Please design the piece that holds the threads for the rear leg of a rowing machine. The leg's head plate, 8 mm thick, is drawn up against the underside of a hollow aluminium rail by two M8 x 22 screws, 220 mm apart on the centreline. They pass through 9 mm holes in the rail's 5 mm floor and need threads inside.

The cavity above the floor is 71 mm wide and 51 mm high, and a hand can't reach in. Whatever goes there has to be slid in from the rail's open end and must not turn while the screws are driven.

Worst case is a 160 kg user at the rear stop: the foot's push, well behind the head plate, pulls the front screw with about 1 kN. 4,000 machines a year, one set of threads in each.

Two loose nuts would have to be held where no hand reaches. One bar with both threads solves that: it slides in along the floor, and at 250 mm long it can't turn in a 71 mm cavity.

It is S235 plate, 30 mm wide and 8 mm thick, laser cut, tapped M8 at 220 mm pitch, tumbled and zinc plated. The screws stand 22 - 8 - 5 = 9 mm above the floor, so they fill the full 8 mm of thread and show 1 mm. That is a full diameter of engagement, ample for 1 kN on one screw.

The 30 mm width spreads the pull over the aluminium on both sides of the 9 mm hole, and 11 mm of bar remains beyond each thread. With 20 mm free on either side, the bar can be nudged over the holes with a rod.

The part in OpenSCAD (millimetres):

```openscad
// Nut bar.

$fn = 96;

PLATE_T = 8;
HEAD_PITCH = 220;

length = HEAD_PITCH + 30;
width = 30;
t = PLATE_T;
pitch = HEAD_PITCH;
d = 8;
corner_r = 1;
eps = 0.01;

difference() {
    linear_extrude(t)
        offset(r = corner_r)
            square([length - 2 * corner_r, width - 2 * corner_r], center = true);

    for (x = [-pitch / 2, pitch / 2])
        translate([x, 0, -eps])
            cylinder(d = d, h = t + 2 * eps);
}
```
